- Carries the guide that backs a toothed rack, from the outer face of a hip fork.
- Datum: hip axis, x backward, z up, in the fork's outer face.
- Fork: M5 threads at x = ±6, z = 38 and 54; 5 mm dowels at x = 0, z = 31 and 60.
- Guide: lies against this part's inner face, x = 40 to 70, z = −14 to 42. M5 screws come through it at x = 56, z = −5 and 33, with 5 mm dowels at x = 53, z = 5 and 23.
- A 30 mm cap on the hip axis stands 3.7 mm out of the fork's face and must stay clear.
- Loads act 20 mm inside the fork's face: 680 N backward from the teeth at z = 0, and at an end stop also 1,875 N along the rack, at x = 50.
- Four a year.

The end stop decides the thickness. 1,875 N acts 23 mm from the plate's middle and twists the 39 mm wide neck with 43 N·m, about 100 MPa in 6 mm plate. In 4 mm it would be about 210 MPa, beyond the shear yield of 6061-T6. The teeth's 680 N bends the neck at the same time, by 70 MPa; with 12 MPa of plain shear the equivalent stress in 6 mm is about 210 MPa, under the 240 MPa at which 6061-T6 yields in tension. The neck is left whole between the fork's screws and the guide: even a 4 mm hole would take a tenth of its width and raise the stress at the hole's edge, and nothing needs one there.

The plate is L-shaped. One limb lies on the fork above the cap and the other comes down over the guide's outer side, so the hip axis stays open. It is flat and serves either side turned over.

Dowels fix its place at both ends, because a guide that shifts would change the rack's mesh. An end stop, 50 mm behind the fork's two dowels, and the teeth's 680 N, 45.5 mm below their middle, together put at most 4.7 kN on each, 158 MPa on the plate. The guide's screws thread straight into the plate, so no nuts stand outside. The outline is cut from plate; the holes are drilled, tapped and reamed on the mill.

CAD program (build123d, mm):

```python
"""Hip guard, drawn flat: X is backward, Y is the brief's z, and Z is the thickness. The origin is on the hip axis."""

import math
from build123d import *

CLEAR = {3: 3.4, 4: 4.5, 5: 5.5, 6: 6.6}
DOWEL_D, SMALL_DOWEL_D, LARGE_DOWEL_D = 6, 5, 8
DOWEL_FIT = 0.03  # each dowel is so much tight in one piece, and so much free in the others
DOWEL_SLIP, SMALL_DOWEL_SLIP, LARGE_DOWEL_SLIP = (round(d + DOWEL_FIT, 2) for d in (DOWEL_D, SMALL_DOWEL_D, LARGE_DOWEL_D))
LEAD_IN = 0.5
GUARD_T, GUARD_SCREWS = 6, [(x, z) for x in (-6, 6) for z in (38, 54)]
GUARD_DOWELS = [(0, 31), (0, 60)]
GUARD = [(-14, 26, 2), (46, 26, 3), (46, -14, 2), (80, -14, 2), (80, 65, 2), (-14, 65, 2)]
GUIDE_SCREWS = [(56, -5), (56, 33)]
GUIDE_DOWELS = [(53, 5), (53, 23)]


def rounded_path(corners, closed):
    """Lines and arcs through corners (x, y, radius)."""
    points, runs = [Vector(c[0], c[1]) for c in corners], []
    for k, (point, corner) in enumerate(zip(points, corners)):
        if len(corner) < 3 or not corner[2] or not closed and k in (0, len(points) - 1):
            runs.append((point, None, point))
            continue
        back, on = (points[k - 1] - point).normalized(), (points[(k + 1) % len(points)] - point).normalized()
        half = math.acos(back.dot(on)) / 2
        leg, gap = corner[2] / math.tan(half), corner[2] / math.sin(half) - corner[2]
        runs.append((point + back * leg, point + (back + on).normalized() * gap, point + on * leg))
    edges = []
    for k, (start, middle, end) in enumerate(runs):
        if middle is not None:
            edges.append(Edge.make_three_point_arc(start, middle, end))
        if (closed or k < len(runs) - 1) and (runs[(k + 1) % len(runs)][0] - end).length > 1e-6:
            edges.append(Edge.make_line(end, runs[(k + 1) % len(runs)][0]))
    return edges


def outline(corners):
    turn = sum(a[0] * b[1] - b[0] * a[1] for a, b in zip(corners, corners[1:] + corners[:1]))
    return Face(Wire(rounded_path(corners if turn > 0 else corners[::-1], True)))


def drill(points, d):
    with Locations(*points):
        Hole(d / 2)


def lead_in(at, along, d):
    add(Solid.make_cone(d / 2 + LEAD_IN, d / 2, LEAD_IN, Plane(at, z_dir=along)), mode=Mode.SUBTRACT)


def plate(corners, thickness, *holes, seat=0):
    """seat is a reamed hole at the origin, with a lead-in at both ends."""
    with BuildPart() as part:
        extrude(outline(corners), thickness)
        for points, d in holes:
            drill(points, d)
        if seat:
            drill([(0, 0)], seat)
            lead_in((0, 0, 0), (0, 0, 1), seat)
            lead_in((0, 0, thickness), (0, 0, -1), seat)
    return part.part


result = plate(GUARD, GUARD_T, (GUARD_SCREWS, CLEAR[5]), (GUIDE_SCREWS, 5), (GUARD_DOWELS + GUIDE_DOWELS, SMALL_DOWEL_SLIP))
```
